- Carries a motor with its fan wheel on a flat motor plate, and closes the back of the motor. Datum: the plate's face and the fan's axis; angles start at the cable hole.
- Plate: four M5 bolts on a 143 mm circle at 45°, 135°, 225° and 315°; cable hole 19 mm, 27 mm off the axis.
- Motor: flat back 90 mm across, 14 mm above the plate. Four M5 threads on a 74 mm circle, at the same angles as the bolts.
- Also in the motor's back: three 3.3 mm drains at 37.5 mm radius (90°, 180°, 270°), which stay open; a cable gland 17.3 mm over its corners, in line with the cable hole; and a central bearing tube, 30.4 mm at its mouth, to be shut.
- Load: 4 kg centred 80 mm above the plate, shaft upright or level; torque up to 0.9 N·m.
- Damp air, -30 to 60 °C.
- 20,000 a year.

The foot has to bridge 14 mm between plate and motor and leave room for screw heads. One dished disc of 2 mm galvanised sheet does both. Its raised middle lies 12 mm clear of the plate, and an M5 pan head with its washer needs 4.2 mm.

With the shaft level, 40 N at 80 mm gives 3.2 N·m, at most about 22 N on one mounting bolt, so plain sheet is enough. The 45° wall starts outside 45.5 mm radius, so the whole 90 mm motor back sits on flat metal. The rim is 158 mm across, which leaves 4.7 mm of sheet outside each 5.6 mm bolt hole.

The middle stays unpierced and shuts the bearing tube. The 19 mm gland hole passes the gland's corners and still leaves 2.3 mm of land beside the tube's mouth. Drain holes are 5 mm, so the 3.3 mm ones stay open if the parts sit slightly off. The sheet is blanked and dished, and one tool pierces every hole, which keeps the two bolt patterns true to each other.

The part in OpenSCAD (millimetres):

```openscad
// Mounting foot. Its middle shuts the bearing tube.

$fn = 96;
TURN_FN = 180;  // facets round the foot
BEND_STEPS = 6;  // facets along each bend
eps = 0.1;

LEAD_R = 27;
LEAD_ANGLE = 90;  // the cable hole, from X; the brief's angles start at this hole
FLANGE_Z = 14;
FOOT_SCREWS = 4;
FOOT_SCREW_R = 37;
FOOT_SCREW_HOLE = 5.5;
DRAIN_R = 37.5;
FOOT_DRAIN_D = 5;
FOOT_D = 158;
FOOT_T = 2;
FOOT_TOP_R = 48;
FOOT_BASE_R = 60;
FOOT_BEND = 6;
MOUNT_PCD = 143;  // four M5 bolts to the unit's motor plate
MOUNT_HOLE = 5.6;
GLAND_HOLE = 19;

// Children evenly spaced on a circle, from place number `first` on.
module ring_of(radius, count, start = 0, first = 0) {
    for (i = [first : count - 1])
        rotate(start + 360 * i / count) translate([radius, 0, 0]) children();
}

function unit(v) = v / norm(v);

// Arc of radius r that rounds corner p on the way from a to b.
function fillet(a, p, b, r) =
    let (
        u = unit(a - p),
        v = unit(b - p),
        half = acos(u * v) / 2,
        centre = p + unit(u + v) * r / sin(half),
        arm = p + u * r / tan(half) - centre,
        turn = sign(u[1] * v[0] - u[0] * v[1]) * (180 - 2 * half)
    )
    [for (i = [0 : BEND_STEPS])
        let (t = turn * i / BEND_STEPS)
        centre + [arm[0] * cos(t) - arm[1] * sin(t),
                  arm[0] * sin(t) + arm[1] * cos(t)]];

function point(corner) = [corner[0], corner[1]];

// A solid of revolution about Z from corners [r, z] or [r, z, fillet radius].
module turned(corners) {
    n = len(corners);
    rotate_extrude($fn = TURN_FN)
        polygon([for (i = [0 : n - 1])
            each len(corners[i]) == 3
                ? fillet(point(corners[(i + n - 1) % n]), point(corners[i]),
                         point(corners[(i + 1) % n]), corners[i][2])
                : [corners[i]]]);
}

// From the axis to the rim, `out` off the mounting face's side.
function foot_line(out) =
    let (
        top = FLANGE_Z - FOOT_T,
        shift = out * tan(atan2(top, FOOT_BASE_R - FOOT_TOP_R) / 2)
    )
    [[0, top + out],
     [FOOT_TOP_R + shift, top + out, FOOT_BEND + out],
     [FOOT_BASE_R + shift, out, FOOT_BEND + FOOT_T - out],
     [FOOT_D / 2, out]];

function reversed(list) = [for (i = [len(list) - 1 : -1 : 0]) list[i]];

module hole(d) {
    translate([0, 0, -eps]) cylinder(d = d, h = FLANGE_Z + 2 * eps);
}

module foot() {
    difference() {
        turned(concat(foot_line(0), reversed(foot_line(FOOT_T))));
        ring_of(MOUNT_PCD / 2, 4, 45) hole(MOUNT_HOLE);
        ring_of(FOOT_SCREW_R, FOOT_SCREWS, 45) hole(FOOT_SCREW_HOLE);
        // the gland takes the place of the first drain
        ring_of(DRAIN_R, 4, LEAD_ANGLE, first = 1) hole(FOOT_DRAIN_D);
        rotate(LEAD_ANGLE) translate([LEAD_R, 0, 0]) hole(GLAND_HOLE);
    }
}

foot();
```
